- Keeps a gear and a ball bearing apart on the output shaft of a small gearbox, and turns with them at 32 rpm.
- Datum: the gear's hub face; mm.
- Gear hub: 46 outside, bore 30 with a 0.5 chamfer; its keyway reaches out to radius 18.3.
- Bearing: 25 bore, 47 outside, its side face at 4.0. Only the inner ring, 32 across, may be touched.
- Shaft: 25 across throughout this gap.
- Load: none in normal running, since the gears are straight-cut; only stray sideways pushes from the carriage.
- Surroundings: grease, closed in for life.
- 5,000 a year.

The two neighbours want different diameters. The gear's bore and chamfer take away everything inside 31 mm, so a ring as small as the bearing's inner race would have almost nothing to press on. A ring large enough for the gear would rub on the bearing's seal.

So the spacer is stepped. Toward the gear it is 36 mm across for 2.5 mm, which leaves a contact ring 2 mm wide after the chamfers. Toward the bearing it is 32 mm for the last 1.5 mm, and touches only the inner ring. The bore is 25.1 mm, a free fit on the shaft, because the part only has to sit between two faces.

With so little load, free-cutting steel is enough, with no hardening. It is turned from tube, and both faces are finished, because its 4 mm length sets the bearing's place.

The part in build123d (millimetres):

```python
"""Gear spacer. Lies between the output gear and the ball bearing.
Z runs along the shaft toward the bearing; the gear's hub face, the datum, lies at z = 33 here, and the bearing's side face at z = 37."""

import math
from build123d import *

LEAD_IN, SMALL_LEAD_IN = 0.5, 0.3
CENTRE_DEPTH = 2.5  # 60 degree centre holes for grinding
DRAFT = 1
CAP_BEARING_Z = 37
GEAR_HUB_TO = 33
SHOULDER_D, SPACER_D = 36, 32
SPACER_BORE, SPACER_STEPS = 25.1, [(SHOULDER_D, GEAR_HUB_TO, GEAR_HUB_TO + 2.5), (SPACER_D, GEAR_HUB_TO + 2.5, CAP_BEARING_Z)]


def lean(height, angle=DRAFT):
    return abs(height) * math.tan(math.radians(angle))


def radial(at=(0, 0), angle=0, frame=Plane.XY):
    """The plane of (radius, height) through a point of a frame."""
    return Plane(frame.location * Pos(*at) * Rot(0, 0, angle) * Rot(90, 0, 0))


def outline(corners, plane=Plane.XY):
    """A closed sketch through corners (u, v) or (u, v, radius)."""
    with BuildSketch(plane) as sketch:
        Polygon(*[corner[:2] for corner in corners], align=None)
        for u, v, *radius in corners:
            if any(radius):
                fillet(sketch.vertices().sort_by_distance((u, v, 0))[0], radius[0])
    return sketch.sketch


def turned(corners, at=(0, 0), frame=Plane.XY, mode=Mode.ADD):
    """Revolves a profile of (radius, height) about the upright through a point."""
    plane = radial(at, 200, frame)
    revolve(outline(corners, plane), Axis(plane.origin, plane.y_dir), mode=mode)


def sleeve(bore, d, z0, z1, mode=Mode.ADD):
    turned([(bore / 2, z0), (d / 2, z0), (d / 2, z1), (bore / 2, z1)], mode=mode)


def lead_in(d, neighbour):
    """A low shoulder takes a smaller chamfer, so that a face is left to stop on; a step between two fits is all chamfer."""
    return LEAD_IN if d - neighbour > 5.5 else min(SMALL_LEAD_IN, (d - neighbour) / 2)


def step_corners(steps):
    """The (radius, height) outline of a stepped shaft, with a lead-in on every outside corner."""
    corners, sizes = [], [0, *(step[0] for step in steps), 0]
    for (d, z0, z1), before, after in zip(steps, sizes, sizes[2:]):
        first, last = lead_in(d, before), lead_in(d, after)
        corners += [(d / 2 - first, z0), (d / 2, z0 + first)] if d > before else [(d / 2, z0)]
        corners += [(d / 2, z1 - last), (d / 2 - last, z1)] if d > after else [(d / 2, z1)]
    return [corner for corner, last in zip(corners, [(0, 0), *corners]) if math.dist(corner, last) > 0.001]


def stepped(steps, bore=0, grooves=()):
    """A turned shaft with its centre holes, or a hub with its bore; grooves are (diameter, from, width)."""
    z0, z1, r = steps[0][1], steps[-1][2], bore / 2
    mouth, depth = (r + LEAD_IN, LEAD_IN) if bore else (lean(CENTRE_DEPTH, 30), CENTRE_DEPTH)
    turned([*step_corners(steps), (mouth, z1), (r, z1 - depth), (r, z0 + depth), (mouth, z0)])
    for d, z, width in grooves:
        sleeve(d, d + 3, z, z + width, Mode.SUBTRACT)


with BuildPart() as spacer:
    stepped(SPACER_STEPS, SPACER_BORE)

result = spacer.part
```
